This is the lower skin of a six-rotor aircraft's frame. The cargo box hangs from it.

Datum: centre, nose toward −y, mm.
- Six arm blocks, 40 wide, first 30° from the nose, then every 60°: M4 at radii 144 and 192, ±16 across. Each arm lifts 59 N at radius 650; the upper skin is 41.5 away.
- M3 points: frame posts (±46, −180), (±132, ±42), (±30, 198); rails x ±120.5, y −60, 0, 60, 120; latch (±66, −105.5), (±66, −84.5), (±111, −147); nose (±46, −156); cover blocks (±34, −182), (±50, 203); power board (0, ±52), (−45, −26), (45, 26); connector (±24, 94).
- Servo tower 58.4 × 20 at (−10.1, −95).
- Lead bushes, 7.4 diameter: (46.5, −80.5), (−46.5, −109.5), (104, −140).

The cover leaves y −190 to 211, and x ±116 at the nose, ±125 at y −90, ±138 at y −60, ±192 at the side arms, ±140 at y 60, ±132 at y 85 and ±136 at the tail; arms may pass it to radius 196, where the leg hangers start on the two side arms. The box pulls down 102 N. Make 50 a year, for damp air.

The arms set the load. At the inner screws the moment is 59 × 506 = 29,900 N mm. Shared with the upper skin 41.5 mm away, it becomes 720 N in the plane of this plate, so thin sheet is enough.

I use 1.5 mm 7075-T6, cut by laser and anodised against damp. A tongue 41 mm wide follows each arm out to radius 196, so all four screws have metal round them. An 18 mm wide window in the tongue leaves 23 × 1.5 = 34.5 mm², or 21 MPa.

The rim stays inside the cover. Windows with 3 mm corners take out weight; the sag under the box is to be tested. The servo opening is 61 × 24 mm, which clears the tower by at least 1.3 mm a side. The bush holes are 8 mm.

All holes are cut with the outline, so rails, latch and arms are placed by one set-up.

The model, in build123d:

```python
"""Bottom plate."""

from functools import cache
from build123d import *

CLEAR = {2.5: 2.9, 3: 3.4, 4: 4.5, 6: 6.6}  # ISO 273, medium
ARM_ANGLES = [270 - bearing for bearing in range(30, 360, 60)]  # rotors 1 to 6, clockwise from the nose
ROOT_R = 140
ROOT_SQUARE = 40
ROOT_FLANGE = 8
ROOT_BLOCK = 56
ROOT_SCREWS = [(z, x) for z in (ROOT_FLANGE / 2, ROOT_BLOCK - ROOT_FLANGE / 2) for x in (-16, 16)]  # along and across the arm
HANGER_R = ROOT_R + ROOT_BLOCK
PLATE_T = 1.5
POSTS = [(s * x, y) for x, y in ((46, -180), (132, -42), (132, 42), (30, 198)) for s in (-1, 1)]  # the first two also carry the nose
BLOCK_FOOT = 5
BLOCK_FRONT, BLOCK_REAR = (-34, 34), (-50, 50)
BOTTOM_WINDOWS = [[(12, -66), (34, -66), (18, -40), (12, -40)], [(44, -66), (98, -66), (98, -12), (66, -12)], [(66, 12), (98, 12), (98, 98), (72, 102), (40, 60)], [(6, 62), (28, 62), (38, 82), (6, 82)],
                  [(6, 106), (48, 106), (40, 136), (62, 186), (6, 186)], [(6, -140), (44, -140), (44, -124), (6, -124)], [(6, -30), (34, -30), (34, 40), (6, 40)], [(6, -176), (36, -176), (36, -150), (6, -150)]]
WINDOW_R = 5
PLAN = [(113, -187, 26), (125, -58, 55), (189, -27, 16), (189, 27, 16), (128, 56, 45), (134, 208, 34)]  # the plate's rim from above, inside the cover: x, y, corner radius
RUNNER_Y = -128
RAIL_BOLTS = [-60, 0, 60, 120]
RAIL_BOLT_X = 120.5
STOP_BOLT = (111, RUNNER_Y - 19)
LATCH_Y = -95
LATCH_SCREWS = [(x, y) for x in (-66, 66) for y in (-10.5, 10.5)]
SWITCH_LEAD = (46.5, 14.5)
SWITCH_BUSH = 8
HOME_LEAD = (104, RUNNER_Y - 12)
SERVO_MID = -10.1
DOCK_Y = 94
DOCK_SCREWS = (-24, 24)
POWER_POSTS = [(0, -52), (0, 52), (-45, -26), (45, 26)]
BRACKET_BOLTS = [(-46, -156), (46, -156)]


def outline(corners, plane=Plane.XY):
    """A sketch through corners (x, y), or (x, y, radius) where they are rounded."""
    with BuildSketch(plane) as sketch:
        Polygon(*[c[:2] for c in corners], align=None)
        for x, y, radius in (c for c in corners if len(c) == 3):
            fillet(sketch.vertices().sort_by_distance((x, y, 0))[0], radius)
    return sketch.sketch


def both_sides(half):
    return [*half, *[(-c[0], *c[1:]) for c in reversed(half)]]


def arm_points(points):
    """Points (along, across) of one arm, on all six."""
    return [tuple((Rot(0, 0, angle) * Pos(r, t)).position)[:2] for angle in ARM_ANGLES for r, t in points]


def plate(cut_outs, holes):
    """holes: {diameter: places}. The rim follows the cover, with a tongue along each arm."""
    with BuildSketch() as sketch:
        add(outline(both_sides(PLAN)))
        with Locations(*[Rot(0, 0, angle) for angle in ARM_ANGLES]):
            RectangleRounded(HANGER_R, ROOT_SQUARE + 1, 1.5, align=(Align.MIN, Align.CENTER))
        with Locations(*[Rot(0, 0, angle) * Pos(ROOT_R + ROOT_BLOCK / 2, 0) for angle in ARM_ANGLES]):
            RectangleRounded(ROOT_BLOCK - 2 * ROOT_FLANGE - 4, 18, WINDOW_R, mode=Mode.SUBTRACT)
        for corners in cut_outs:
            for side in (-1, 1):
                add(outline([(side * x, y, WINDOW_R - 2) for x, y in corners]), mode=Mode.SUBTRACT)
        for diameter, places in [(CLEAR[4], arm_points([(ROOT_R + z, x) for z, x in ROOT_SCREWS])), (CLEAR[3], POSTS), *holes.items()]:
            with Locations(*places):
                Circle(diameter / 2, mode=Mode.SUBTRACT)
    return sketch.sketch


RAIL_HOLES = [(s * RAIL_BOLT_X, y) for s in (-1, 1) for y in RAIL_BOLTS]
STOP_HOLES = [(s * STOP_BOLT[0], STOP_BOLT[1]) for s in (-1, 1)]
LATCH_HOLES = [(x, LATCH_Y + y) for x, y in LATCH_SCREWS]
DOCK_HOLES = [(x, DOCK_Y) for x in DOCK_SCREWS]
BLOCKS = [Pos(x, PLAN[0][1]) for x in BLOCK_FRONT] + [Pos(x, PLAN[-1][1]) * Rot(0, 0, 180) for x in BLOCK_REAR]
BLOCK_HOLES = [tuple((block * Pos(0, BLOCK_FOOT)).position)[:2] for block in BLOCKS]
BUSH_HOLES = [(s * SWITCH_LEAD[0], LATCH_Y + s * SWITCH_LEAD[1]) for s in (1, -1)] + [HOME_LEAD]


@cache
def make_bottom_plate():
    with BuildPart() as bottom:
        with BuildSketch():
            add(plate(BOTTOM_WINDOWS, {CLEAR[3]: [*POWER_POSTS, *RAIL_HOLES, *STOP_HOLES, *LATCH_HOLES, *BRACKET_BOLTS, *BLOCK_HOLES, *DOCK_HOLES], SWITCH_BUSH: BUSH_HOLES}))
            with Locations((SERVO_MID, LATCH_Y)):
                RectangleRounded(61, 24, 2, mode=Mode.SUBTRACT)
        extrude(amount=PLATE_T)
    return bottom.part


result = make_bottom_plate()
```
